A cable harness, 6 mm thick, runs down through the middle of a robot's waist joint. It must never touch the gearbox's input shaft, which spins round it at up to 2,800 rpm. Design what keeps them apart.

Heights are from the inner face of the upper link's hub, downward:
- the hub has a bore of Ø27, 10.5 mm long, with a sharp lower edge; its top 1.4 mm widens to Ø28.6 as a lead-in, and round this mouth a flat of Ø34 is free
- below it come the gearbox and its pulley, with a bore of Ø36, down to 87 mm
- the part turns with the hub and has to reach past the pulley
- a rubber bush for a Ø23 hole, 8 mm deep, sits in the upper mouth and grips the harness

It goes in from above, where there's no room for screws, and must stay put. The joint turns 170° each way, so nothing may chafe the harness. Yearly need: 1,500.

Turned acetal suits this: it slides well on cable, and it bends enough to snap in. At 1,500 a year turning also needs no mould for a long thin tube with an undercut.

The tube has a Ø23 bore for the bush and reaches 90 mm down, 3 past the pulley. Below the hub it is Ø26.4, which leaves 4.8 mm all round to the spinning bore. A Ø31 rim, 2 mm thick, rests on the hub's flat.

Behind the hub a barb of Ø27.7 catches on the bore's sharp edge. Two saw cuts, 2 mm wide, part the upper end into four fingers, so each only has to give 0.35 mm. A finger is free for about 18.5 mm below the barb: 3 x 0.35 x 3 / 18.5² is 0.9 % of strain, easy for acetal. The bush then fills the mouth and keeps the fingers from closing again. Both ends of the bore are chamfered for the harness.

CAD program (CadQuery, mm):

```python
"""Waist tube."""

import cadquery as cq

HUB_WALL = 10.5
PLAY = 0.04

REDUCER_TOP, REDUCER_LOW = 25, -39.5
PULLEY_WIDTH = 12
LARGE_TUBE, TUBE_WALL, TUBE_RIM, TUBE_PROUD, BARB = 27, 2, 2, 3, 0.35
SLIT, SLIT_LENGTH, SLIT_SAW = 2, 33, 100  # four slits part a tube's barb into fingers

TUBE_LENGTH = HUB_WALL + REDUCER_TOP - REDUCER_LOW + PULLEY_WIDTH + TUBE_PROUD


def tube_section(d, length):
    """A cable tube: its barb snaps behind the link's hub, the bush then keeps its fingers spread, and it keeps the harness off the reducer's input shaft."""
    r, seat, catch = d / 2 - TUBE_WALL, (d - PLAY) / 2, -HUB_WALL - 0.2
    rim, outer = d / 2 + TUBE_RIM, d / 2 - 0.3
    return [
        (r, TUBE_RIM - 1), (r + 1, TUBE_RIM),
        (rim - 0.4, TUBE_RIM), (rim, TUBE_RIM - 0.4),
        (rim, 0), (seat, 0), (seat, catch),
        (d / 2 + BARB, catch), (d / 2 + BARB, catch - 0.5), (outer, catch - 3.5),
        (outer, -length + 0.4), (outer - 0.4, -length),
        (r + 0.8, -length), (r, -length + 0.8),
    ]


SAW_Z = TUBE_RIM - SLIT_LENGTH + SLIT_SAW / 2

tube = (
    cq.Workplane("XZ")
    .polyline(tube_section(LARGE_TUBE, TUBE_LENGTH))
    .close()
    .revolve(360, (0, 0, 0), (0, 1, 0))
)

for plane in ("YZ", "XZ"):
    saw = cq.Workplane(plane, origin=(0, 0, SAW_Z)).circle(SLIT_SAW / 2).extrude(SLIT / 2, both=True)
    tube = tube.cut(saw)

result = tube
```
